The underside of a cord reel must be closed by a part that also carries the lower end of its spool.

Datum: the spool's axis, on the housing's lower face.
- The housing has a round recess, 89 mm across, and an outside diameter of 96 mm. Toward -y, where the cord leaves, its wall is open over a width of 71.5 mm.
- M3 threads at (±43.3, -25) and (0, 67).
- A bulkhead stands at y = 76 and must not be touched.
- The bearing is 16 mm outside and 5 mm wide, with an 18 × 1.1 mm flange on the spool's side. It carries up to 100 N from the cord.
- The spool's gear ends 4.8 mm inside the face. It meshes with a pinion in the housing, with 0.1 mm of backlash in all, so the axis must stay true. The pinion, 12 mm across at (0, 48.6), ends 3.9 mm inside the face.
- It works in vacuum; eight a year, as light as is reasonable.

The mesh rests on where this cover puts the bearing, and three screws in clearance holes cannot place it. So the cover has a pilot, 88.96 across and 2 deep, that fits the 89 recess. It can shift the axis by 0.02 toward the pinion, and by 0.034 toward the recess's open side, well inside the backlash. Pilot and bearing seat are milled in one set-up, from 6061 plate.

The plate is 3 thick, which with the pilot gives the bearing a 5 mm deep seat of 15.99, a press fit. The flange rests on the pilot's face, and the gear still clears that face by 2.8, the pinion by 1.9.

Four 26 windows on a 54 circle take out about 29 g and let the air escape. They leave a 6 mm land round the bearing. The outline follows the housing, with ears at the two side screws and a neck to the third that ends 2 short of the bulkhead.

CAD program (build123d, mm):

```python
"""Reel cover."""

from functools import cache
from math import cos, radians, sin
from build123d import *

CLEAR = {3: 3.4, 4: 4.5, 5: 5.5, 6: 6.6}
POCKET_R = 9
FRONT_R = 380
PILOT, PILOT_PLAY = 2, 0.04  # depth, and play on the diameter, in the housing's recess
REEL_R = 304
REEL_W = 96
REEL_NECK = 36
REEL_EAR = 5
REEL_EARS = (50, -30)
GEAR_ROOM = 89
BEARING_SEAT = 15.99
REEL_COVER_T = 3
REEL_WINDOWS = (54, 26)
DOWN = (Align.CENTER, Align.CENTER, Align.MAX)
FLIP = Rot(180, 0, 0)


def polar(r, angle, y=0):
    """The point r out and y across, turned by angle."""
    a = radians(angle)
    return r * cos(a) - y * sin(a), r * sin(a) + y * cos(a)


def circle_of(pcd, count, first=0):
    return [polar(pcd / 2, first + 360 * k / count) for k in range(count)]


def level(z, points, up=True):
    """Places on a face at height z that looks up or down."""
    return [Pos(x, y, z) * (Location() if up else FLIP) for x, y in points]


def drill(places, d, depth):
    with Locations(*places):
        Cylinder(d / 2, depth, align=DOWN, mode=Mode.SUBTRACT)


def nearest(sketch, *points):
    return [sketch.vertices().sort_by_distance((*p, 0))[0] for p in points]


REEL_FACE = FRONT_R - REEL_R
REEL_HOLES = [polar(*REEL_EARS), polar(REEL_EARS[0], 180 - REEL_EARS[1]), (0, REEL_FACE - 9)]


def reel_outline(neck):
    """A disc with two ears, and a neck of that length toward the bulkhead."""
    with BuildSketch() as outline:
        Circle(REEL_W / 2)
        Rectangle(REEL_NECK, neck, align=(Align.CENTER, Align.MIN))
        with Locations(*REEL_HOLES[:2]):
            Circle(REEL_EAR)
        roots = [(s * x, y) for s in (-1, 1) for x, y in ((REEL_NECK / 2, REEL_W / 2), *(polar(REEL_W / 2, REEL_EARS[1], t * REEL_EAR) for t in (-1, 1)))]
        fillet(nearest(outline, *roots), POCKET_R)
    return outline.sketch


@cache
def make_reel_cover():
    """Carries the spool's lower bearing; its pilot, under z = 0, centres it in the room of the gears.

    Drawn upside down: z = 0 is the housing's lower face, and +z points down, away from the housing.
    """
    with BuildPart() as cover:
        extrude(reel_outline(REEL_FACE - 2), amount=REEL_COVER_T)
        Cylinder((GEAR_ROOM - PILOT_PLAY) / 2, PILOT, align=DOWN)
        drill([Pos(0, 0, REEL_COVER_T)], BEARING_SEAT, REEL_COVER_T + PILOT)
        drill(level(REEL_COVER_T, circle_of(REEL_WINDOWS[0], 4, 45)), REEL_WINDOWS[1], REEL_COVER_T + PILOT)
        drill(level(REEL_COVER_T, REEL_HOLES), CLEAR[3], REEL_COVER_T)
    return cover.part


result = make_reel_cover()
```
